The centre wing of a 15 kg survey drone has a box spar, and this part is the box's rear wall. Datum: aircraft centreline, chord plane, y aft.

- Carry half of the wing's shear at 3.8 g. Each half-wing brings 285 N, shared with the front wall.
- Close the box at y = −33, where 18 mm sleeves and 18 mm wide spar caps lie against it.
- Reach between two end ribs whose inner faces are at x = ±442.85.
- Bond to the lined skins. Their inner faces lie at z = −7.9 and +15.7 on the centreline, and −7.5 and +15.8 at the ends.
- Locate four ribs a side on the aft face, running outward from x = 62 (6 mm thick) and from 160, 255 and 350 (3 mm). Each has a tab 6 mm high, centred on z = 3.
- 100 a year. The shop cuts flat sheet by laser.

The wall is long, straight and flat, and it must position eight ribs while the glue cures. Laser-cut birch plywood does that without a jig: the outline and all the slots come from one cut.

It is 4 mm thick, 885.7 mm long and about 23 mm high. The long edges follow the skins and leave 0.08 mm for glue.

The slots are 0.2 mm larger than the tabs each way. They sit close to mid-height, where bending stress is low, and leave 17 mm of wood. The web's share of the shear is 143 N, so 143 / (4 × 17) = 2.1 MPa on average and about 3 MPa at the peak. Birch plywood takes roughly three times that.

The 6 mm ribs beside the pod get wider slots, so they can't be swapped with the thin ones.

CAD program (build123d, mm):

```python
"""Centre rear web, drawn lying flat: X runs along the span from the centreline, Y up from the chord plane, and Z forward from the aft face, which is at y = -29 in the wing."""

import math
from build123d import *

BOND, THIN_BOND = 0.15, 0.08  # glue lines
SEAM = 0.3  # gap between pieces that come apart
JOINT_X, TIP_X = 447, 1290
CENTRE_ROWS = [(0, -107, 141, 26), (JOINT_X, -107, 100, 26)]  # x, leading edge, trailing edge, thickness
OUTER_ROWS = [CENTRE_ROWS[1], (TIP_X, -114, 20, 17)]
CAMBER = 0.16  # of the thickness
TRAILING = 1.0  # thickness of the trailing edges
SKIN, LINER_T = 0.95, 0.2
SHELL = SKIN + BOND + LINER_T
UNDER_SKIN = SHELL + THIN_BOND  # how far ribs and webs stay under the surface
HUMP_HALF, HUMP_FROM, HUMP_RISE = 40, -35, 15  # pusher fairing on the centre wing
PLY, PLY_THICK, ROOT_RIB_T = 3, 4, 6
SPAR_Y = -42
SLEEVE_D = 18
WEB_FACES = (SPAR_Y - SLEEVE_D / 2, SPAR_Y + SLEEVE_D / 2 + PLY_THICK)  # aft faces of the front and rear webs
CENTRE_END = JOINT_X - SEAM / 2
END_RIB_T = 4
CENTRE_RIBS = (62, 160, 255, 350)
CENTRE_RIB_TS = (ROOT_RIB_T, PLY, PLY, PLY)
TAB_H, TAB_Z = 6, 3  # each rib has a tab in a slot of its web


def between(rows, at):
    """The sizes at a station on the straight line through two rows."""
    a, b = rows
    return [p + (q - p) * (at - a[0]) / (b[0] - a[0]) for p, q in zip(a[1:], b[1:])]


def foil_z(s, side, thick, camber=CAMBER):
    """Height of the upper (1) or lower (-1) surface of a NACA four-digit section at the share s of its chord."""
    half = 5 * thick * (0.2969 * math.sqrt(s) - 0.126 * s - 0.3516 * s ** 2 + 0.2843 * s ** 3 - 0.1036 * s ** 4) + s * TRAILING / 2
    return camber * thick * (1 - ((s - 0.4) / (0.4 if s < 0.4 else 0.6)) ** 2) + side * half


def hump(x, y):
    """Height of the pusher fairing over the centre wing."""
    if abs(x) >= HUMP_HALF or y <= HUMP_FROM:
        return 0.0
    return HUMP_RISE * ((y - HUMP_FROM) / (CENTRE_ROWS[0][2] - HUMP_FROM)) ** 1.6 * (1 - (abs(x) / HUMP_HALF) ** 2.2) ** 2


def wing_sizes(x):
    return between(CENTRE_ROWS if abs(x) <= JOINT_X else OUTER_ROWS, abs(x))


def wing_z(x, y, side):
    lead, trail, thick = wing_sizes(x)
    return foil_z((y - lead) / (trail - lead), side, thick) + (hump(x, y) if side > 0 else 0)


def inside_z(x, ys, side):
    """How far a flat edge that spans the given y's can reach toward a skin."""
    return side * (min(side * wing_z(x, y, side) for y in ys) - UNDER_SKIN)


def web(stations, thickness, ribs=()):
    upper, lower = ([(u, inside_z(x, (y - thickness, y), side)) for u, x, y in stations] for side in (1, -1))
    with BuildPart() as piece:
        with BuildSketch():
            with BuildLine():
                Spline(upper)
                Spline(lower)
                for k in (0, -1):
                    Line(upper[k], lower[k])
            make_face()
            for x, width in ribs:
                with Locations((x + width / 2, TAB_Z), (-x - width / 2, TAB_Z)):
                    Rectangle(width + 0.2, TAB_H + 0.2, mode=Mode.SUBTRACT)
        extrude(amount=thickness)
    return piece.part


def straight_web(x0, x1, y, ribs):
    return web([(x, x, y) for x in (x0 + (x1 - x0) * k / 12 for k in range(13))], PLY_THICK, ribs)


CENTRE_WEB = (END_RIB_T - CENTRE_END, CENTRE_END - END_RIB_T)

result = straight_web(*CENTRE_WEB, WEB_FACES[1], zip(CENTRE_RIBS, CENTRE_RIB_TS))
```
